This strap closes the cuff of a rehabilitation glove, and the wearer's other hand works it. The cuff is 68 mm across outside and 60 mm long, with a loop face. A 7 mm slit runs along it, 60 degrees below the little finger's side. The strap is fixed beyond the slit, on the little finger's side, and passes under the wrist to the thumb's side. There it carries a hook patch, 32 mm along the cuff, 19 mm round it and 1 mm thick, centred 24 degrees above the thumb's side and 38 mm from the cuff's rear edge. The patch is turned 12 degrees, with its front end lower. A snagged air hose can load it with 30 N. Yearly need: 20,000.

The strap has to reach from one side of the wrist to the other underneath, with room to sew at one end and to grab at the other. It spans 205 degrees, about 127 mm along its middle. That puts 18 mm of cloth beyond the slit for the fixed end's seam, and leaves about 6 mm of free tongue past the hook patch for a finger to lift.

Die-cut neoprene, 2 mm thick, gives a little, so the strap can be drawn snug on wrists that differ. At 44 mm it is 12 mm wider than the patch, which covers the hooks and keeps them off skin and sleeves. A 30 N pull puts only 0.05 MPa of shear on the patch. The free end has 10 mm corner radii, so it doesn't catch and peel. The long edges lie 8 degrees off square to the wrist.

CAD program (build123d, mm):

```python
"""Wrist strap. x runs forward from the cuff's rear edge; angles start at the little finger's side, here called the far side.
The origin lies 0.5 mm off the cuff's axis, toward the hook patch, which lifts the strap on that side."""

import math
from build123d import *

CLOTH = 2
CUFF_R, CUFF_LENGTH = 34, 60
HOOK = 1  # hook tape
STRAP_FROM, STRAP_TO = 25, 230  # round the wrist, from the far side underneath toward the thumb and up
STRAP_REAR, STRAP_WIDTH, STRAP_SKEW, STRAP_END_SKEW, STRAP_CORNER_R = 13, 44, 8, -10, 10
PATCH_AT = 38


def slab(frame, x0, x1, z0=-300, y0=-300, y1=300):
    """What lies between two planes square to a frame's x; here they cut the strap's long edges."""
    return frame * Solid.make_box(x1 - x0, y1 - y0, 600, Plane((x0, y0, z0)))


def roll(r, thick, start, end, x0, x1):
    """Sheet rolled about the wrist; angles run from the far side underneath toward the thumb."""
    with BuildPart() as part:
        with BuildSketch(Plane.XY.rotated((-start, 0, 0))):
            with Locations((x0, r)):
                Rectangle(x1 - x0, thick, align=Align.MIN)
        revolve(axis=Axis((0, 0, 0), (-1, 0, 0)), revolution_arc=end - start)
    return part.part


STRAP_R = CUFF_R + HOOK / 2


def radial(angle):
    """A plane through the wrist's axis that looks out at that angle."""
    return Plane((0, 0, 0), x_dir=(1, 0, 0), z_dir=(0, math.cos(math.radians(angle)), -math.sin(math.radians(angle))))


band, edges = roll(STRAP_R, CLOTH, STRAP_FROM, STRAP_TO + 20, 0, CUFF_LENGTH + 10), slab(Pos(STRAP_REAR, 0, 0) * Rot(0, STRAP_SKEW, 0), 0, STRAP_WIDTH)
end = radial(STRAP_TO) * Pos(PATCH_AT, 0, STRAP_R) * Rot(0, 0, STRAP_END_SKEW)
with BuildPart() as tongue:
    with Locations(end):
        Box(200, 2 * STRAP_CORNER_R, 24, align=(Align.CENTER, Align.MAX, Align.CENTER))
    add(edges, mode=Mode.INTERSECT)
    fillet(tongue.faces().sort_by(end.y_axis)[-1].edges().sort_by(SortBy.LENGTH)[:2], STRAP_CORNER_R)
with BuildPart() as waste:
    with Locations(end * Pos(0, -2 * STRAP_CORNER_R + 1, 0)):
        Box(200, 60, 23, align=(Align.CENTER, Align.MIN, Align.CENTER))
    add(tongue.part, mode=Mode.SUBTRACT)
with BuildPart() as part:
    add(band)
    add(edges, mode=Mode.INTERSECT)
    add(waste.part, mode=Mode.SUBTRACT)

result = part.part
```
